- The outer ring of a quadcopter motor's rotor. It closes the magnetic path behind the magnets and holds them against spin at 11,000 rpm.
- Fourteen arc magnets, 1.1 g each, about 8 mm wide and 16 mm tall, bonded inside on a 44.9 mm outer diameter. They sit 15.5 to 31.5 mm above the motor's mounting face and give about 1.1 T at their faces.
- An aluminium bell fits in from above with a 45.08 mm spigot, up to a shoulder at 35 mm. The bell's rim will be turned flush with the ring.
- Balancing putty needs a ledge inside, below the magnets.
- The fixed motor leads pass underneath, up to 10.5 mm high.
- Outdoors. Annual need: 8,000.

Flux decides the wall. Half of each magnet's flux turns each way through the ring: 1.1 T × 4 × 16 mm over a 2 × 22.5 mm section is about 1.6 T, if it spreads along the whole length. That estimate is still to be tested, but it sits below the steel's knee. A 1.5 mm wall would reach 2.1 T and saturate. So the ring is S355, 2 mm thick, 49 mm outside.

Spin hardly loads it: each magnet pulls outward with 0.0011 × 0.022 × 1,152² = 32 N, only a few MPa in the hoop.

The bore is a plain 45.00 mm. It leaves 0.05 mm behind the magnets for adhesive and grips the bell's spigot by 0.08 mm. The ring runs from 12.5 to 35 mm, so 3 mm stays free below the magnets for putty, and the leads pass 2 mm under it. It is turned from seamless tube, which wastes little, with a 0.3 mm lead-in at the top of the bore. Bare S355 rusts outdoors, so the ring is painted black; the top face and the bore from 15.5 mm up stay bare for the bell and the magnets' adhesive, which is also spread over the 2 mm strips between the magnets to keep rust off them.

The part in CadQuery (millimetres):

```python
"""Flux ring."""

import cadquery as cq

EDGE_BREAK = 0.3
BELL_D, RING_Z, RING_TOP = 49, 12.5, 35
RING_WALL = 2  # it carries the magnets' flux at about 1.6 T, under the steel's knee
RING_BORE = BELL_D - 2 * RING_WALL

c, r, bore = EDGE_BREAK, BELL_D / 2, RING_BORE / 2

# Half the section of the ring, as (radius, height).
ring = (
    cq.Workplane("XZ")
    .polyline([(bore, RING_Z), (r - c, RING_Z), (r, RING_Z + c), (r, RING_TOP - c), (r - c, RING_TOP), (bore + c, RING_TOP), (bore, RING_TOP - c)])
    .close()
    .revolve(360, (0, 0, 0), (0, 1, 0))
)

result = ring
```
